- Carries one row of eight magnets, and their flux, in a servo motor's rotor. Two cores sit end to end on the shaft and fill 50 mm.
- Magnets: flat-backed, 25 wide, 24.5 long and 5.3 thick. Their crowns must peak at a radius of 38.8 mm, and they are glued.
- The two rows must stand 7.5° apart, to cancel cogging.
- Shaft seat: 32.04 mm, a press fit. One key, 10 wide, rises 3 mm above the seat. It is 32 long with round ends, and is centred on the joint between the cores.
- Peak torque: 14.4 N m over both cores. Speed 3000 rpm, about 105 °C.
- 24,000 a year.

The two rows differ only in angle, so one part can serve for both. The eight flats are turned 3.75° from the keyway; turning the second core end for end puts its flats 3.75° the other way. That makes 7.5° with one press tool.

The section is constant over its 25 mm length, which suits pressed iron powder and carries the magnets' flux. Only the bore is ground, to 32 mm, for 0.04 of interference on the shaft. Both mouths have a 0.5 mm lead-in, since either end may go on first.

The flats lie at a radius of 33.5 (38.8 less the magnet's 5.3). Ribs 1.5 high stand between them and leave 0.1 on each side of a magnet, so they place it while the glue sets.

The key carries 7.2 N m / 16 mm = 450 N per core on about 11 x 3 mm of straight flank: 14 MPa, even without help from the press fit.

CAD program (build123d, mm):

```python
"""Rotor core."""

import math
from build123d import *

LEAD_IN = 0.5
SHEET_T = 0.5
SHEETS = 100
STACK_L = SHEETS * SHEET_T
POLES, SKEW = 8, 7.5
CORE_L, CORE_BORE, CORE_FLAT_R, CORE_RIB_H = STACK_L / 2, 32, 33.5, 1.5
MAGNET_W = 25
ROTOR_KEY = (10, 8, 32, 5, 3.3)  # DIN 6885: width, height, length, depth in the shaft and in the hub


def polar(radius, degrees):
    return radius * math.cos(math.radians(degrees)), radius * math.sin(math.radians(degrees))


def turned_by(points, degrees):
    c, s = polar(1, degrees)
    return [(p[0] * c - p[1] * s, p[0] * s + p[1] * c, *p[2:]) for p in points]


def outline(points, plane=Plane.XY):
    """A closed outline; a third number rounds that corner."""
    if sum(a[0] * b[1] - b[0] * a[1] for a, b in zip(points, points[1:] + points[:1])) < 0:
        points = points[::-1]
    with BuildSketch(plane) as sketch:
        Polygon(*[p[:2] for p in points], align=None)
        for x, y, radius in (p for p in points if len(p) == 3):
            fillet(sketch.vertices().sort_by_distance((x, y, 0))[0], radius)
    return sketch.sketch


def section(points):
    """Half a section of a round piece, from (radius, z) points."""
    return outline(points, Plane.XZ)


def mouths(points, z, front=False):
    """Places for holes that are drilled from behind, or from the front."""
    return [Location((x, y, z), (180 if front else 0, 0, 0)) for x, y in points]


def keyed_bore(d, key, stock=0):
    with BuildSketch() as bore:
        Circle(d / 2 - stock)
        RectangleRounded(d / 2 + key[4], key[0], 0.3, align=(Align.MIN, Align.CENTER))
    return bore.sketch


def bore_chamfer(d):
    """The lead-in at a pressed bore's mouth; before grinding it ends in a flat."""
    with BuildPart() as cone:
        revolve(section([(0, 0), (d / 2 + LEAD_IN, 0), (d / 2, -LEAD_IN), (0, -LEAD_IN)]), Axis.Z)
    return cone.part


def rotor_core_sketch():
    """Eight flats with ribs between, half the skew off the keyway: turning the second core over gives the other half."""
    half, rib = MAGNET_W / 2 + 0.1, CORE_FLAT_R + CORE_RIB_H
    seat = [(rib, -half - CORE_RIB_H / 2), (CORE_FLAT_R, -half), (CORE_FLAT_R, half), (rib, half + CORE_RIB_H / 2)]
    return outline([p for k in range(POLES) for p in turned_by(seat, SKEW / 2 + k * 360 / POLES)])


stock = 0

with BuildPart() as core:
    extrude(rotor_core_sketch(), amount=CORE_L)
    extrude(keyed_bore(CORE_BORE, ROTOR_KEY, stock), amount=CORE_L, mode=Mode.SUBTRACT)
    with Locations(mouths([(0, 0)], 0, front=True) + mouths([(0, 0)], CORE_L)):
        add(bore_chamfer(CORE_BORE), mode=Mode.SUBTRACT)

result = core.part
```
